A gripper's aluminium plate, 6 mm thick, has to be centred on a robot's tool face each time it is changed. The plate has a reamed 20 mm hole right through; the tool face has a 20 mm H7 recess, 6 mm deep, on the same axis. This piece joins the two: it stays in the plate for good, and enters the recess by hand. Four M5 screws clamp the plate and a separate pin sets its angle, so only centring is left, with 0.7 kg hanging while the screws are started: the plate and its lower jaw. The gripper's actuator covers the screws, so it is fitted after them. It mustn't stand out of the plate's front. Output is 600 grippers a year, used near food and wiped down.

The same nominal 20 mm needs two fits. In the plate the bush is 20.06 mm in diameter, a press fit that holds it without adhesive. In the tool face it is 19.96 mm, which slides in by hand. A short taper joins the two at the plate's back.

The length is 11 mm: 6 mm flush with the plate's front, and 5 mm in the recess. That leaves 1 mm at the bottom, so the plate seats on the tool face and not on the bush. Both ends have a 0.5 mm lead-in.

The hanging 0.7 kg presses with 7 N, but the jaw puts its centre of mass about 45 mm in front of the tool face, so it also tips the bush. Between the lead-ins the bush bears on 20 × 4 mm, whose middle is 2.5 mm inside the recess. The peak pressure is then 6 × 7 × 47.5 / (20 × 4²), about 6 MPa, which is little for stainless steel. A 12 mm bore saves weight and leaves a 4 mm wall, stiff enough for the press fit.

Stainless 303 withstands wiping and repeated changes. Both diameters are turned from bar in one holding, so they stay concentric.

The model, in FreeCAD:

```python
"""Centring bush."""

import FreeCAD as App
import Part
from FreeCAD import Vector

LEAD_IN = 0.5
FLANGE_RECESS = (20, 6)
GRIPPER_T = 6


def chamfered(profile):
    """A profile in which each corner (radius, z, size) is cut off by that size."""
    out = []
    for before, corner, after in zip((profile[-1], *profile), profile, (*profile[1:], profile[0])):
        here = Vector(corner[0], 0, corner[1])
        if len(corner) == 3:
            for p in (before, after):
                out.append(here + (Vector(p[0], 0, p[1]) - here).normalize() * corner[2])
        else:
            out.append(here)
    return out


def centring_bush_profile():
    r = FLANGE_RECESS[0] / 2
    return chamfered([(6, GRIPPER_T, 0.3), (r + 0.03, GRIPPER_T, LEAD_IN), (r + 0.03, 0.5), (r - 0.02, 0), (r - 0.02, -5, LEAD_IN), (6, -5, 0.3)])


profile = centring_bush_profile()
face = Part.Face(Part.makePolygon(profile + profile[:1]))

result = face.revolve(Vector(0, 0, 0), Vector(0, 0, 1), 360)
Part.show(result)
```
